On its return stroke, an air slide's rod pulls the end plate through this collar. It also carries a ring magnet for a switch outside the plate.

Zero is the floor of the plate's 17.5 mm pocket, counted forward; the floor has a 13 mm hole. The rod's flat end, 10.9 mm across, comes through that hole and stands at 1 mm. The next collar begins at 5.5 mm and has a recess 10 mm wide and 1 mm deep facing us. An M6 screw through both collars clamps them to the rod.

The magnet is 16 × 10 × 3 mm, brittle, and must carry no clamping load. Its field must reach the switch. The pull is 265 N. The rod should centre this collar, and this collar the next, without touching the pocket's wall. We need 3,000 a year, bare of grease where glued.

The clamping force must bypass the magnet, so a central hub carries it. The hub is 9.9 mm across and ends 6.5 mm from the pocket's floor: it passes through the magnet and bottoms in the next collar's recess. With a 2 mm flange, 3.5 mm remains for the 3 mm magnet and its glue.

The flange is 16.6 mm across, 0.45 mm clear of the pocket. An 11 mm recess, 1 mm deep, centres it on the rod. That leaves a 1 mm web beside the hub, the weakest place. Taken as a strip, it bends under 265 / (π × 9.9) = 8.5 N/mm at 2.3 mm, about 117 MPa, roughly half of the steel's yield.

I turn it from 303 stainless, which hardly draws the magnet's field. The 6.4 mm bore clears the M6 screw.

CAD program (CadQuery, mm):

```python
"""Magnet collar. z = 0 pulls on the pocket's floor, and takes the rod's nose; the hub carries the magnet."""

import cadquery as cq

MOUTH = 0.3  # chamfer on the flange's rim at z = 0 and on the rim of the hub's free end
BUFFER_MAGNET_BORE = 10
BUFFER_MAGNET_T = 3
COLLAR_D, COLLAR_BORE, COLLAR_RECESS, COLLAR_FIT = 16.6, 6.4, 1, 0.1  # the rod centres this collar, and this collar the next, each in a recess
COLLAR_FLANGE, COLLAR_SOCKET_D = 2, 11  # the magnet collar
COLLAR_ROOM = BUFFER_MAGNET_T + 0.5  # 0.5 for the glue and the small radius, not drawn, that the turning tool leaves at the hub's root; the screw clamps the hub, never the magnet
COLLAR_HUB_D, COLLAR_HUB_L = BUFFER_MAGNET_BORE - COLLAR_FIT, COLLAR_FLANGE + COLLAR_ROOM + COLLAR_RECESS


collar = (
    cq.Workplane("XY")
    .circle(COLLAR_D / 2)
    .extrude(COLLAR_FLANGE)
    .faces(">Z")
    .workplane()
    .circle(COLLAR_HUB_D / 2)
    .extrude(COLLAR_HUB_L - COLLAR_FLANGE)
    .faces("<Z or >Z")
    .edges()
    .chamfer(MOUTH)
    .faces("<Z")
    .workplane()
    .cboreHole(COLLAR_BORE, COLLAR_SOCKET_D, COLLAR_RECESS)
)

result = collar
```
